Weld spatter flies up between a spot welding gun's arms toward the hinge and the drive's joint. This part screws under the moving jaw and swings with it through 15°.

Measure from the hinge axis, outward along the jaw. Two levers end in a flat underside 92 mm below the axis, with M6 holes at 140 and 162 mm out, 38 mm either side of the middle. From about 214 mm out the levers' underside rises steeply. Between them the arm, which carries weld current and must not be touched, passes down through the plane from 104 to 208 mm out and is 50 mm thick. Fixed side plates stand 80 mm either side of the middle, and a fixed shield ends within 15 mm of the hinge line. Build 300 a year.

The shield must surround an arm that it may not touch, and still come off without removing that arm. So it is a fork, pushed on from the hinge side: a closed end 24 mm from the hinge line and two prongs past the arm. The 58 mm slot leaves 4 mm to the arm on each side and about as much at its root, enough at weld voltage.

It is 140 mm wide, which keeps 10 mm to each side plate during the swing. At 226 mm out the prongs fold up by 32°, to follow the levers' rising noses; with the arm between them, they screen the drive's joint.

I use 3 mm S235, laser cut with one bend line. Steel stands spatter that would burn through plastic, and black paint protects it. Four 6.6 mm holes take the M6 screws.

CAD program (CadQuery, mm):

```python
"""Moving shield. x runs outward from the hinge axis; z = 0 is the sheet's underside, 95 mm below that axis."""

from math import cos, radians, sin
import cadquery as cq

CLEAR = {3: 3.4, 4: 4.5, 5: 5.5, 6: 6.6, 8: 9, 10: 11, 12: 13.5, 16: 17.5, 20: 22}


def grid(us, vs):
    return [(u, v) for u in us for v in vs]


ARM_T = 50
INSULATOR_T = 3
LEVER_T = 20
LEVER_Y = ARM_T / 2 + INSULATOR_T
LEVER_SHIELD_X = (140, 162)
closed = 24
notch = 100
tip = 268  # in the flat blank
bend = 226
holes = grid(LEVER_SHIELD_X, (-LEVER_Y - LEVER_T / 2, LEVER_Y + LEVER_T / 2))

thickness = 3
radius = 3  # inside the bend
k = 0.38  # neutral layer
angle = 32
inner_y, outer_y = 29, 70

half = radians(angle) * (radius + k * thickness) / 2  # half the bend's length in the blank
start = bend - half
flap = tip - (bend + half)


def on_bend(r, a):
    """The point (x, z) at radius r, a degrees into the bend."""
    return start + r * sin(radians(a)), thickness + radius - r * cos(radians(a))


# the folded sheet, seen from the side
body = (
    cq.Workplane("XZ")
    .moveTo(closed, 0)
    .lineTo(start, 0)
    .threePointArc(on_bend(radius + thickness, angle / 2), on_bend(radius + thickness, angle))
    .polarLine(flap, angle)
    .polarLine(thickness, angle + 90)
    .lineTo(*on_bend(radius, angle))
    .threePointArc(on_bend(radius, angle / 2), on_bend(radius, 0))
    .lineTo(closed, thickness)
    .close()
    .extrude(outer_y, both=True)
)

# the notch between the two arms
body = body.cut(
    cq.Workplane("XY")
    .center((notch + tip) / 2, 0)
    .rect(tip - notch, 2 * inner_y)
    .extrude(50)
)

# rounded corners: closed end, notch, then the tips
body = body.edges("|Z").edges("<X").fillet(8)
body = body.edges("|Z").edges(">X").fillet(4)
body = body.faces(">X").edges("<Y or >Y").fillet(8)
body = (
    body.faces(">X")
    .edges("not |Y")
    .filter(lambda e: abs(e.Center().y) < inner_y + 1)
    .fillet(3)
)

result = body.cut(
    cq.Workplane("XY").pushPoints(holes).circle(CLEAR[6] / 2).extrude(thickness)
)
```
